- 300 a year, for the lower front of a desktop robot's base. It closes the front and carries the mains switch and a nine-pin socket.
- Datum: x from the middle, y back from the panel's face, z up from the bench.
- Above, a groove spans y −0.3 to 2.8, with its ceiling at z 62.5; the panel's top edge goes into it.
- Below, a tray's top face lies at z 15, with 4.5 mm holes at x −180, 0 and 180, y 15.
- End plates at x ±340 have 4.5 mm holes at y 5.5, z 20.
- Rocker switch: opening 30 x 22 mm at x 234, z 37; it snaps in.
- DE-9 socket at x −257, z 38, mounted from behind: opening 20.5 x 11.4 mm, jack screws 25 mm apart. Its shell stands 6 mm from its flange, the jack screws' heads 4.8 mm from the panel. A plug must seat fully.
- An M4 earth terminal near x 278.

The panel needs a thin upright wall for the groove and thick places for threads. One extruded section in 6063-T6 gives both, so no brackets are needed.

The wall is 2.5 mm thick, which leaves 0.3 mm on each side in the groove. Its top stops at z 62, 0.5 mm below the groove's ceiling. At the bottom, a foot 21 mm deep and 5.5 mm thick lies on the tray and takes three M4 screws from below. The solid corner between wall and foot has an M4 thread in each end for the end plates.

The socket decides the one milled pocket. Behind a 2.5 mm wall its shell would stand out only 3.5 mm, less than the jack screws' heads at 4.8 mm, and the plug would stop on the heads. Thinned to 1.2 mm, the wall lets both end at 4.8 mm.

The earth thread is in the foot, on a pad masked from the anodising.

CAD program (CadQuery, mm):

```python
"""Front panel."""

import math
import cadquery as cq

PITCH = {3: 0.5, 4: 0.7, 5: 0.8, 6: 1, 8: 1.25}
RUN_OUT = 3
BASE_W = 680
BASE_Z = 15
HALF = BASE_W / 2
PANEL_T, PANEL_TOP = 2.5, 62
PANEL_FOOT = 5.5
SOCKET_AT, SOCKET_SCREWS = (-257, 38), 25  # DE-9
SOCKET_CUT = (20.5, 11.4, 3.3)
SOCKET_H = 6
JACK_SCREW_H = 4.8
SOCKET_WALL = SOCKET_H - JACK_SCREW_H
ROCKER_AT, ROCKER_CUT = (234, 37), (30, 22)
PANEL_PORT = (5.5, 20)
PANEL_SCREW_X = (-180, 0, 180)
PANEL_SCREW_Y = 15
FRONT_EARTH_AT = (278, PANEL_SCREW_Y)

PANEL_SECTION = [(0, BASE_Z), (21, BASE_Z), (21, BASE_Z + PANEL_FOOT), (9.5, BASE_Z + PANEL_FOOT), (9.5, 24), (PANEL_T, 24), (PANEL_T, PANEL_TOP), (0, PANEL_TOP)]


def d_shape(w, h, r):
    """The outline of a D-sub shell, w over its rounded corners, with flanks of 10 degrees."""
    lean, corner = h * math.tan(math.radians(10)), w / 2 + r / math.tan(math.radians(40)) - r
    return [(corner - lean, -h / 2), (corner, h / 2), (-corner, h / 2), (lean - corner, -h / 2)]


def make_front_panel():
    panel = (
        cq.Workplane("YZ", origin=(-HALF, 0, 0))
        .polyline(PANEL_SECTION)
        .close()
        .extrude(BASE_W)
    )
    panel = panel.edges(cq.selectors.NearestToPointSelector((0, 0, BASE_Z))).fillet(0.5)
    panel = panel.edges(cq.selectors.NearestToPointSelector((0, 9.5, 24))).fillet(2)

    socket_window = (
        cq.Workplane("XZ", origin=(SOCKET_AT[0], 0, SOCKET_AT[1]))
        .polyline(d_shape(*SOCKET_CUT))
        .close()
        .extrude(-PANEL_T)
        .edges("|Y")
        .fillet(SOCKET_CUT[2])
    )
    rocker_window = (
        cq.Workplane("XZ")
        .center(*ROCKER_AT)
        .rect(*ROCKER_CUT)
        .extrude(-PANEL_T)
        .edges("|Y")
        .fillet(2)
    )
    # thins the panel from behind, so that a plug seats fully
    socket_pocket = (
        cq.Workplane("XZ", origin=(0, SOCKET_WALL, 0))
        .center(*SOCKET_AT)
        .rect(34, 15)
        .extrude(SOCKET_WALL - PANEL_T)
        .edges("|Y")
        .fillet(3.5)
    )
    panel = panel.cut(socket_window).cut(rocker_window).cut(socket_pocket)

    panel = (
        panel.copyWorkplane(cq.Workplane("XZ"))
        .pushPoints([(SOCKET_AT[0] + i * SOCKET_SCREWS / 2, SOCKET_AT[1]) for i in (-1, 1)])
        .circle(3.1 / 2)
        .cutBlind(-PANEL_T)
    )
    panel = (
        panel.copyWorkplane(cq.Workplane("XY", origin=(0, 0, BASE_Z)))
        .pushPoints([(x, PANEL_SCREW_Y) for x in PANEL_SCREW_X] + [FRONT_EARTH_AT])
        .circle(4 / 2)
        .cutBlind(PANEL_FOOT)
    )
    for side in (-1, 1):
        end = cq.Workplane("YZ", origin=(side * HALF, 0, 0))
        for d, depth in ((4, 8), (4 - PITCH[4], 8 + RUN_OUT * PITCH[4])):
            panel = (
                panel.copyWorkplane(end)
                .pushPoints([PANEL_PORT])
                .circle(d / 2)
                .cutBlind(-side * depth)
            )
    return panel


result = make_front_panel()
```
